- Push rod of a linear drive, stroke 100 mm. It takes 120 N: push on its front end face, pull through the tube in front.
- Datum: its rear end, which sits in a plastic carriage with a socket 20 mm across and 8.5 mm deep. An M3 screw enters from each side at 4 mm.
- An 8 mm ball screw runs inside it, up to 106.5 mm.
- It slides in a PTFE-lined bush of 20.04 mm bore, 10 mm long, at 121.5 mm when the drive is short and 21.5 mm when it is long.
- In front, a tube with an 18 mm bore, 29 mm deep, butts against it at 146.5 mm. An M4 screw enters from each side 6 mm farther on.
- At its front end the rod must hold a ball bushing of 12 x 19 mm. A 6 mm shaft passes through it and reaches back to 115.5 mm.
- Eight a year.

The rod has to be hollow for the screw and the shaft, so I turn it from thick-walled 6061 tube, held by the tailstock. A 10 mm bore gives the 8 mm screw 1 mm all round and leaves a 5 mm wall for the M3 threads.

The outside is 19.95 mm for the bush. Bare aluminium would wear on it, so the rod is hard anodised, 25 µm thick.

At 146.5 mm it steps down to 17.95 mm, and the tube butts on the shoulder. The shoulder sets the tube's place, and the two M4 screws take the pull. Push enters at the spigot's end face. The spigot is 28 mm long, so the 19 mm seat for the bushing starts in front of the M4 holes and the screws can't touch the bushing. That seat is 12.02 mm wide, for bonding.

At the M4 holes about 140 mm² remain, so 120 N gives less than 1 MPa. Fit and wear set the sizes, not strength.

The part in FreeCAD (millimetres):

```python
"""Rod."""

import FreeCAD as App
import Part
from FreeCAD import Vector

LEAD_IN = 0.3
SLIP = 0.02
STROKE = 100
X_TUBE = 76
X_CAP = 242
SPIGOT_L = 8
BEARING_CAP_T = 1.5
RELIEF = 0.5
X_BEARING_CAP = X_TUBE + SPIGOT_L + BEARING_CAP_T  # its front face
OVERTRAVEL = 4
END_BUFFER_L = 8
X_REAR_BUFFER = X_BEARING_CAP - RELIEF
X_CARRIAGE = X_REAR_BUFFER + END_BUFFER_L + OVERTRAVEL
CARRIAGE_L = X_CAP - SPIGOT_L - OVERTRAVEL - END_BUFFER_L - STROKE - X_CARRIAGE
SOCKET_L = 8.5
SOCKET_SCREW = 4
ROD_D, ROD_BORE, ROD_PLAY, ROD_SPIGOT_L, CROSS_SCREW, X_SPRING_TUBE = 20, 10, 0.05, 28, 6, 260
X_ROD = X_CARRIAGE + CARRIAGE_L - SOCKET_L
ROD_L = X_SPRING_TUBE - X_ROD
TUBE_SEAT = 18
GUIDE_OD = 12
GUIDE_L = 19
GUIDE_SEAT = GUIDE_OD + SLIP  # the bushings are bonded in


def revolved(outline):
    """A turned body from its (radius, z) outline."""
    points = [Vector(x, 0, z) for x, z in outline]
    face = Part.Face(Part.makePolygon(points + points[:1]))
    return face.revolve(Vector(0, 0, 0), Vector(0, 0, 1), 360)


ROD_SCREWS = [(3, SOCKET_SCREW), (4, ROD_L + CROSS_SCREW)]  # thread and station of the screws from either side

r, seat, end = (ROD_D - ROD_PLAY) / 2, (TUBE_SEAT - ROD_PLAY) / 2, ROD_L + ROD_SPIGOT_L
rod = revolved([(ROD_BORE / 2, 0), (r - 0.5, 0), (r, 0.5), (r, ROD_L), (seat, ROD_L), (seat, end - 0.5), (seat - 0.5, end),
                (GUIDE_SEAT / 2 + LEAD_IN, end), (GUIDE_SEAT / 2, end - LEAD_IN), (GUIDE_SEAT / 2, end - GUIDE_L), (ROD_BORE / 2, end - GUIDE_L)])
for d, z in ROD_SCREWS:
    rod = rod.cut(Part.makeCylinder(d / 2, ROD_D, Vector(0, -ROD_D / 2, z), Vector(0, 1, 0)))

result = rod
Part.show(result)
```
